- The weight of a sliding hammer that drives an earth rod into turf and knocks it out again.
- It slides on a 12 mm rod between two stops 386 mm apart. Datum is the lower stop.
- A 10 mm steel cap closes each end: 82 mm diameter, with a 12.8 mm hole that runs on the rod. The caps strike the stops.
- The stroke must be at least 200 mm.
- This piece should weigh 2.5 kg or more and be gripped in one gloved hand, about 100 mm wide.
- Repeated blows both ways; stays outdoors, wet and muddy.
- 150 a year.

Weight, grip and stroke compete for 386 mm. I use S235 hollow bar, 70 mm outside with a 15 mm wall, sawn to 136 mm. It weighs 2,592 mm² × 136 mm × 7.85 g/cm³ = 2.8 kg. With the two caps, 230 mm of stroke is left.

Solid 70 mm bar of the same weight would be only 92 mm long, too short for the hand, and would need a long hole drilled through it. The hollow bar needs only two saw cuts.

Its 40 mm bore stands 14 mm clear of the rod, so only the caps guide it and mud does not jam it. The caps overhang by 6 mm all round, which gives a ledge for the fillet weld and keeps the hand from slipping onto a stop. The thick wall supports each cap close in, so only 40 mm of it spans freely under a blow. The finished hammer is powder coated.

The part in CadQuery (millimetres):

```python
"""Hammer body. z = 0 is its lower end, 10 mm above the lower stop when the hammer is down."""

import cadquery as cq

HAMMER_PIPE = (70, 15)
HAMMER_L = 136

width, wall = HAMMER_PIPE

result = (
    cq.Workplane("XY")
    .circle(width / 2)
    .circle(width / 2 - wall)
    .extrude(HAMMER_L)
)
```
